- One sheet of a stator tooth in a servo motor. Twelve teeth make a ring; each tooth's stack is 25.5 mm high.
- 6.12 million a year at 612 a motor, so the cost of each one counts.
- Datum: the motor's axis, tooth along +x.
- Outside: a housing bore of 78 mm is shrunk on with about 0.1 mm of interference. A 2 mm pin reaches in to x = 38.0 and clocks one tooth.
- Inside: the rotor turns at 36.6 mm diameter and needs 0.5 mm of air.
- A coil of 74 turns sits between x = 22 and 32.5. It is wound before the teeth are joined.
- Between coil and steel, a liner 0.25 mm thick lies against the tooth's flanks and the yoke. Its bend at the tooth's root has an outer radius of 0.5 mm.
- An end insulator has a peg just under 2 mm at x = 35.3.
- The twelve teeth must hold together as a ring before the housing goes on.
- Magnetic flux: 0.18 mWb peak per tooth, at 333 Hz.

Millions a year mean a stamping die. M400-50A in 0.5 mm sheet needs 51 pieces for the height; thinner sheet would lose less at 333 Hz, but costs more and adds strokes.

The tooth is 6.6 mm wide. Over 25.5 mm of stack, 0.18 mWb makes 0.18 / (6.6 x 25.5) x 1000 = 1.1 T, which leaves room for the coil's own field. Toward the rotor it widens to an 8.2 mm shoe on a 37.6 mm bore. The outside is 78.1 mm for the shrink fit.

One joint face has a round tongue of 1 mm radius, centred 0.6 mm outside the face. With its corners rounded, the neck is 1.9 mm and the head 2 mm. The neighbour's groove narrows to 1.94 mm at its mouth, which is just enough to stop the tongue pulling out sideways; teeth slide together along the axis with 0.02 mm of play. A 2 mm hole takes the insulator's peg. The back groove, 2.1 mm wide, clears the pin's tip by 0.2 mm.

CAD program (build123d, mm):

```python
"""Lamination."""

from math import cos, pi, radians, sin, tan
from build123d import *

DRAFT = 1.5
STATOR_D = 78
TEETH = 12
SHEET_T = 0.5
STATOR_BORE, SHRINK = 37.6, 0.1  # the heated housing shrinks onto the ring of segments
TOOTH_W, SHOE_W, SHOE_X, TOOTH_X, YOKE_X = 6.6, 8.2, 19.3, 20.3, 33
TONGUE_AT, TONGUE_R, TONGUE_OUT, TONGUE_PLAY, PEG_X, PEG_D = 36.2, 1, 0.6, 0.02, 35.3, 2  # the undercut tongues lock the segments into a ring
STATOR_PIN_D = 2
BACK_GROOVE = (2.1, 37.8)
LINER_T = 0.25


def lean(height, angle=DRAFT):
    return height * tan(radians(angle))


def outline(corners, plane=Plane.XY):
    """A face through corners (u, v), or (u, v, radius) where one is rounded."""
    with BuildSketch(plane) as sketch:
        with BuildLine():
            Polyline([c[:2] for c in corners], close=True)
        make_face()
        for u, v, radius in (c for c in corners if len(c) > 2):
            fillet(sketch.vertices().sort_by_distance((u, v, 0))[0], radius)
    return sketch.sketch


def on_joint(radius, side, out=0.0):
    """A point on the face where two segments meet, or so far past it, counterclockwise."""
    a = side * pi / TEETH
    return radius * cos(a) - out * sin(a), radius * sin(a) + out * cos(a)


def lamination_sketch():
    r, root = (STATOR_D + SHRINK) / 2, lean(YOKE_X, 180 / TEETH)
    half = [(0, SHOE_W / 2), (SHOE_X, SHOE_W / 2), (TOOTH_X, TOOTH_W / 2), (YOKE_X, TOOTH_W / 2, 2 * LINER_T), (YOKE_X, root), on_joint(2 * r, 1)]
    with BuildSketch() as sheet:
        add(outline([(c[0], -c[1], *c[2:]) for c in half] + half[::-1]))
        Circle(r, mode=Mode.INTERSECT)
        Circle(STATOR_BORE / 2, mode=Mode.SUBTRACT)
        for side, radius, mode in ((1, TONGUE_R, Mode.ADD), (-1, TONGUE_R + TONGUE_PLAY, Mode.SUBTRACT)):
            with Locations(on_joint(TONGUE_AT, side, TONGUE_OUT)):
                Circle(radius, mode=mode)
            fillet(sheet.vertices().sort_by_distance((*on_joint(TONGUE_AT, side), 0))[:2], SHEET_T / 2)
        with Locations((PEG_X, 0)):
            Circle(PEG_D / 2, mode=Mode.SUBTRACT)
        with Locations((BACK_GROOVE[1], 0)):
            RectangleRounded(2 * STATOR_PIN_D, BACK_GROOVE[0], SHEET_T / 2, align=(Align.MIN, Align.CENTER), mode=Mode.SUBTRACT)
    return sheet.sketch


with BuildPart() as lamination:
    extrude(lamination_sketch(), amount=SHEET_T, dir=(0, 0, 1))

result = lamination.part
```
